At each upper corner of the harness sits a spare ladder buckle for a light accessory strap. This part ties the buckle to the harness face. The buckle takes 20 mm webbing and has a round end bar of 5 mm diameter. An M4 screw through the 2 mm harness face holds the part. Measured from that screw, the bar's centre lies 18 mm along the face and 4 mm off it. The buckle must be able to tilt on its bar. The strap is pulled hand-tight, 100 N at most, and nothing else in the suit hangs on it. It rubs against clothing, so its edges must not fray. Two per suit, 20 a year.

A strip of webbing does this without a hinge: it goes round the bar, comes back on itself and lets the buckle tilt. It is 20 mm wide to match the buckle and 1.5 mm thick. With one layer under the bar, the bar's centre comes 1.5 + 2.5 = 4 mm off the face, as asked.

Both layers run 8 mm past the screw, and one 4.5 mm hole goes through the two. The screw therefore clamps the loop shut as well as holding it. Beside the hole 7.75 mm of webbing is left on each side, in two layers, which is ample for 100 N.

The strip is laser-cut, and the heat seals the cut edges and the hole against fraying.

CAD program (build123d, mm):

```python
"""Corner buckle loop. Webbing, doubled round a buckle's end bar."""

import math
from itertools import pairwise
from build123d import *

CLEAR = {4: 4.5, 5: 5.5, 6: 6.6, 8: 9, 10: 11, 12: 13}
TAPE_W, TAPE_T = 20, 1.5  # webbing of harness and feet
BUCKLE_BAR = 5
LOOP_REACH = 18
X = Vector(1, 0, 0)


def tan(degrees):
    return math.tan(math.radians(degrees))


def box_outline(x0, x1, y0, y1, r=0):
    return [(x0, y0, r), (x1, y0, r), (x1, y1, r), (x0, y1, r)]


def outline(plane, corners):
    """A sketch through corners (x, y) or (x, y, radius)."""
    with BuildSketch(plane) as shape:
        Polygon(*(c[:2] for c in corners), align=None)
        for x, y, r in (c for c in corners if c[2:] and c[2]):
            fillet(shape.vertices().sort_by_distance((x, y, 0))[0], r)
    return shape.sketch


def wall(plane, corners, t, mode=Mode.ADD):
    """A flat of sheet, from the plane up."""
    extrude(outline(plane, corners), t, dir=plane.z_dir, mode=mode)


def drill(d, spots, depth=5):
    with Locations(*spots):
        Cylinder(d / 2, 2 * depth, mode=Mode.SUBTRACT)


def flat_at(plane, p):
    local = plane.to_local_coords(Vector(p))
    return local.X, local.Y


def setback(angle, t, r):
    """From the sharp corner of a sheet's underside to the start of its bend."""
    return (r + t if angle > 0 else r) * tan(abs(angle) / 2)


def bend(plane, a, b, angle, t, r=None):
    """A bend to the left of the edge a to b, upward if positive. Gives the flange's plane: origin amid its root, y outward."""
    r = r or t
    a, b = (plane.from_local_coords(p[:2]) for p in (a, b))
    edge = Plane((a + b) / 2, b - a, plane.z_dir)
    pivot = edge.origin + edge.z_dir * (t + r if angle > 0 else -r)
    about = edge.x_dir * math.copysign(1, angle)
    half = (b - a).length / 2
    revolve(outline(Plane(edge.origin, edge.x_dir, -edge.y_dir), box_outline(-half, half, 0, t)), Axis(pivot, about), abs(angle))
    swing = Axis((0, 0, 0), about)
    return Plane(pivot + (edge.origin - pivot).rotate(swing, abs(angle)), edge.x_dir, edge.z_dir.rotate(swing, abs(angle)))


def facets(lines):
    """The planes between the fold lines of a strip."""
    return [Plane((p + q) / 2, q - p, (q - p).cross(s - p)) for (p, q), (s, _) in pairwise(lines)]


def strip(lines, t, r=None):
    """A strip folded along lines, each two points of its underside. r: one radius, or one for each fold. Gives each flat's plane and length."""
    radii = [t, *r, t] if isinstance(r, list) else [r or t] * len(lines)
    lines = [(Vector(p), Vector(q)) for p, q in lines]
    planes = facets(lines)
    angles = [0, *(math.degrees(math.atan2(a.z_dir.cross(b.z_dir).dot(b.x_dir), a.z_dir.dot(b.z_dir))) for a, b in pairwise(planes)), 0]
    flats = []
    for k, plane in enumerate(planes):
        back = plane.z_dir.cross(lines[k + 1][1] - lines[k + 1][0]).normalized() * setback(angles[k + 1], t, radii[k + 1])
        ahead = plane.y_dir * setback(angles[k], t, radii[k])
        plane = Plane(plane.origin + ahead, plane.x_dir, plane.z_dir)
        start, end = [flat_at(plane, p + ahead) for p in lines[k]], [flat_at(plane, p - back) for p in lines[k + 1]]
        wall(plane, [*start, *end[::-1]], t)
        if angles[k + 1]:
            bend(plane, *end, angles[k + 1], t, radii[k + 1])
        flats.append((plane, (end[0][1] + end[1][1]) / 2))
    return flats


def across(path, width):
    """Parallel fold lines through the points of a path."""
    return [(Vector(p) - width / 2, Vector(p) + width / 2) for p in path]


screwed = True

r, top = BUCKLE_BAR / 2 + TAPE_T, 2 * TAPE_T + 0.03
path = [(-8, 0), (LOOP_REACH + r, 0), (LOOP_REACH + r, 2 * r), (LOOP_REACH - r, 2 * r), (10.5, top), (-8, top)]
with BuildPart() as loop:
    strip(across([(0, *p) for p in path], X * TAPE_W), TAPE_T)
    if screwed:
        drill(CLEAR[4], [Pos()])

result = loop.part
```
